A helium bottle lies along a satellite's launch axis, beside a flat panel. A stiff bracket holds its lower end and takes the thrust. This part holds the upper end.

- The bottle's axis is 225 mm above the panel. Its flat end is 80 mm across and has a neck of 20 mm and two M6 threads, 28 mm either side of the axis, parallel to the panel.
- The panel has four M6 inserts in a row 25 mm beyond that end face, at ±35 and ±100 mm from the axis.
- The bottle with its gas weighs 23 kg. At 2 g across, this end carries 225 N in any sideways direction.
- Charged to 300 bar, the bottle may grow by 2 mm in length. The part must allow that without straining the bottle.
- Eight are needed a year.

The part must be stiff sideways and soft along the bottle. A wide, thin upright does both without a sliding joint that could wear or stick.

I cut it from 5052-H32 sheet, 4 thick and 240 wide, and bend it once at 90° with an inside radius of 6; this alloy bends without cracking. The bottle's flat end backs the upright from 40 below the axis, which leaves 175 free above the bend. Over that length, 2 mm of growth bends it to 3 × 70,000 × 2 × 4 / 175² = 55 MPa, far under the yield of 195.

A pull of 225 N away from the panel acts 23 from the screw row. That gives 5.2 Nm, or 9 MPa across the foot between its holes. In the blade's own plane the stress is about 1 MPa.

The same 225 N along the panel tips the foot with 225 × 225 = 50,600 Nmm. An outer screw then holds up to 50,600 × 100 / (2 × (35² + 100²)) = 225 N. At the lever of 23 this bends the 46 of foot that it holds to about 42 MPa, still far under the yield.

The foot is 45 long, with its four screws in one row. A hole of 24 clears the neck, and two of 6.6 take the bottle's screws.

The model, in CadQuery:

```python
"""Bottle blade.

The panel's face is z = 0, and the bottle's axis lies over y = 0. x runs from the foot's free end toward the bottle, whose end face is at x = 55."""

import cadquery as cq

CLEAR = {3: 3.4, 4: 4.5, 5: 5.5, 6: 6.6, 8: 9, 12: 13.5}
BOTTLE_BOLTS = [(0, 28), (0, -28)]
BOTTLE_HEIGHT = 225

width, t, r, foot = 240, 4, 6, 45
rows, columns = (30,), (-100, -35, 35, 100)

end_face = foot + r + t
top = BOTTLE_HEIGHT + 45

strap = (
    cq.Workplane("XZ")
    .lineTo(foot, 0)
    .tangentArcPoint((end_face, r + t), relative=False)
    .lineTo(end_face, top)
    .lineTo(end_face - t, top)
    .lineTo(end_face - t, r + t)
    .tangentArcPoint((foot, t), relative=False)
    .lineTo(0, t)
    .close()
    .extrude(width / 2, both=True)
)

foot_holes = (
    cq.Workplane("XY")
    .pushPoints([(x, y) for x in rows for y in columns])
    .circle(CLEAR[6] / 2)
    .extrude(t)
)

bottle_holes = (
    cq.Workplane("YZ", origin=(end_face - t, 0, BOTTLE_HEIGHT))
    .circle(24 / 2)
    .pushPoints([(y, x) for x, y in BOTTLE_BOLTS])
    .circle(CLEAR[6] / 2)
    .extrude(t)
)

result = strap.cut(foot_holes).cut(bottle_holes)
```
